The claw of a bomb disposal pole grips with two facing pads. Each sits on a flat aluminium jaw face, 43 mm along the finger and 33.4 mm high. Over the first 4.9 mm at the root end, the slots for the finger bars leave only the middle 18 mm of that height. When the claw is shut, these faces are 28 mm apart and the pads must just meet.

The claw presses with 160 N a pad. Between them the two must hold a 10 kg item that hangs by friction alone, and not let it slide out lengthwise when the operator pulls. Items may be boxes, bags, pipes or bottles, and they may be wet or carry fuel or oil. Temperatures run from −20 to 55 °C.

240 a year.

Holding 98 N with two pads at 160 N needs a friction of 0.31. Rubber gives that with something in hand on dry surfaces; wet and oily items need a test. NBR is the choice because it stands fuel and oil.

The pad covers the whole jaw face, 43 × 33.4 mm, and is 14 mm thick, half of the 28 mm between the faces. That depth of rubber also lets it settle round a pipe or a corner. At the root end two corners of the pad, 4.9 × 7.7 mm each, stand over the slots with no metal behind them. They are 5% of its area, and the rest is backed and bonded.

Six grooves across the finger leave seven ribs. They give edges against a lengthwise pull and drain water from the contact. Each groove is 2.5 mm deep and narrows from 3 to 1.5 mm, so the ribs are wider at the foot and the mould releases them.

The back is flat and is bonded to the jaw. The two-part mould parts at this face, so flash stays off the gripping side.

CAD program (build123d, mm):

```python
"""Jaw pad."""

from math import acos, degrees
from build123d import *

BAR_H = 33.4
PAD_L, PAD_T, PAD_RIBS, PAD_GROOVE_W, PAD_GROOVE = 43, 14, 7, 3, 2.5
X, Y, Z = Vector(1, 0, 0), Vector(0, 1, 0), Vector(0, 0, 1)
FOOT = (Align.CENTER, Align.CENTER, Align.MIN)


def belt(*wheels):
    """The outline that runs anticlockwise round circles (x, y, radius): no radius is a corner, a negative one an inside bend."""
    wheels = [(Vector(w[0], w[1]), w[2] if len(w) > 2 else 0) for w in wheels]
    runs, edges = [], []
    for (a, ra), (b, rb) in zip(wheels, wheels[1:] + wheels[:1]):
        out = (b - a).normalized().rotate(Axis.Z, -degrees(acos((ra - rb) / (b - a).length)))
        runs.append((a + out * ra, b + out * rb))
    for (p, q), (following, _), (_, r) in zip(runs, runs[1:] + runs[:1], wheels[1:] + wheels[:1]):
        edges += [Edge.make_line(p, q), *([Edge.make_tangent_arc(q, q - p, following)] if r else [])]
    return Face(Wire(edges))


def prism(face, axis, start, end, mode=Mode.ADD):
    """Extrudes an outline drawn in (y, z), (x, z) or (x, y) along the third axis."""
    plane, way = {"X": (Plane.YZ, X), "Y": (Plane.XZ, Y), "Z": (Plane.XY, Z)}[axis]
    extrude(Pos(way * start) * (plane * face), end - start, dir=way, mode=mode)


pitch = PAD_L / PAD_RIBS
with BuildPart() as pad:
    Box(PAD_L, BAR_H, PAD_T, align=FOOT)
    for k in range(1, PAD_RIBS):
        x, half = k * pitch - PAD_L / 2, PAD_GROOVE_W / 2
        prism(belt((x - half, PAD_T), (x - half / 2, PAD_T - PAD_GROOVE), (x + half / 2, PAD_T - PAD_GROOVE), (x + half, PAD_T)), "Y", -BAR_H, BAR_H, Mode.SUBTRACT)

result = pad.part
```
